Three encoder sockets and two coaxial sockets stand on a circuit board just below a window in a controller's lid. A panel must tie them together, spread the plug forces over all five and close the window round them. Datum: window centre.
- Window: 63.5 mm along x, 46 mm along y. The lid's underside is 2.0 mm above the socket flanges and must come off freely.
- 15-way D-subs to IEC 60807-3 at x -20.55, -5.05 and 10.45, y -1; long axis along y, wide side towards -x; 4-40 jack posts.
- Coaxial sockets with M7 barrels and ring nuts at x 26.45, y -9.5 and 6.
- A lamp below shows at about (23, 21).
- Free space under the lid: x up to 35.7, y -26 to 27.5.
- A plug is pushed down with 50 N.
- Clean-room air; 600 a year.

Only 2.0 mm lies between the socket flanges and the lid. A flat 1.5 mm sheet uses most of it and leaves 0.5 mm, so the lid lifts off without rubbing. Folded edges aren't needed: six jack posts and two ring nuts clamp the sheet to five sockets, which share the push of a plug.

The panel is 68.5 x 51 mm, 2.5 mm larger than the window all round, so no gap shows round the edge but the lamp's notch. Each D-sub gets a cutout of 28.8 x 11.4 mm and two 3.2 mm holes. At 15.5 mm spacing, 4.1 mm of metal stays between cutouts. The barrels pass through 7.6 mm holes, with 0.3 mm play all round. A 3 x 7 mm notch in the edge shows the lamp.

5052-H32 is laser-cut, tumbled so that no burr sheds particles, and anodised.

The part in FreeCAD (millimetres):

```python
"""Encoder panel.

x and y count from a corner of the controller's case, so the window centre is at WINDOW_AT; z = 0 is the underside, on the socket flanges.
"""

from math import radians, tan

import FreeCAD as App
import Part
from FreeCAD import Vector

SHEET = 1.5
WINDOW, WINDOW_AT = (63.5, 46), (201.25, 119.5)
DSUB = {9: (30.8, 25, 16.4), **dict.fromkeys((15, 26), (39.1, 33.3, 24.7)), 37: (69.3, 63.5, 54.9)}
NOSE_W = 7.9
SLOPE = 10
CUTOUT_MARGIN, CUTOUT_ENDS, CUTOUT_R, CUTOUT_HOLE = 1.75, 0.3, 2, 3.2  # the 15-way socket's cutout is 28.8 x 11.4
ENCODER_PANEL = (WINDOW[0] + 5, WINDOW[1] + 5)
ENCODERS = [(180.7 + 15.5 * i, 118.5) for i in range(3)]
MONITORS = [(227.7, 110 + 15.5 * i) for i in range(2)]
BARREL = 7
LAMP_AT, LAMP_NOTCH = (224.5, 141.5), (3, 7)


def plate(size, at):
    """A rectangle of sheet, centred on at."""
    return Part.makeBox(*size, SHEET, Vector(at[0] - size[0] / 2, at[1] - size[1] / 2, 0))


def round_corners(solid, radius):
    """Fillet the upright edges."""
    return solid.makeFillet(radius, [e for e in solid.Edges if e.BoundBox.ZLength > SHEET / 2])


def d_corners(ways, margin, ends=0):
    """Corners of a D that stands margin outside the socket's nose, and more at its ends; the wide side is +y."""
    y = NOSE_W / 2 + margin
    x = DSUB[ways][2] / 2 + margin + ends + 0.4
    narrow = x - 2 * y * tan(radians(SLOPE))
    return [(-narrow, -y), (narrow, -y), (x, y), (-x, y)]


def d_shape(ways, margin, radius=2, ends=0):
    points = [Vector(x, y, 0) for x, y in d_corners(ways, margin, ends)]
    face = Part.Face(Part.makePolygon(points + points[:1]))
    return round_corners(face.extrude(Vector(0, 0, SHEET)), radius)


def d_fixings(ways):
    return [(side * DSUB[ways][1] / 2, 0) for side in (-1, 1)]


def d_cutout(ways):
    holes = [Part.makeCylinder(CUTOUT_HOLE / 2, SHEET, Vector(x, y, 0)) for x, y in d_fixings(ways)]
    return [d_shape(ways, CUTOUT_MARGIN, CUTOUT_R, CUTOUT_ENDS)] + holes


panel = round_corners(plate(ENCODER_PANEL, WINDOW_AT), 2)

cutters = []
for x, y in ENCODERS:
    placement = App.Placement(Vector(x, y, 0), App.Rotation(Vector(0, 0, 1), 90))
    cutters += [shape.transformed(placement.toMatrix()) for shape in d_cutout(15)]
for x, y in MONITORS:
    cutters.append(Part.makeCylinder(BARREL / 2 + 0.3, SHEET, Vector(x, y, 0)))
cutters.append(plate(LAMP_NOTCH, LAMP_AT))

result = panel.cut(cutters)
Part.show(result)
```
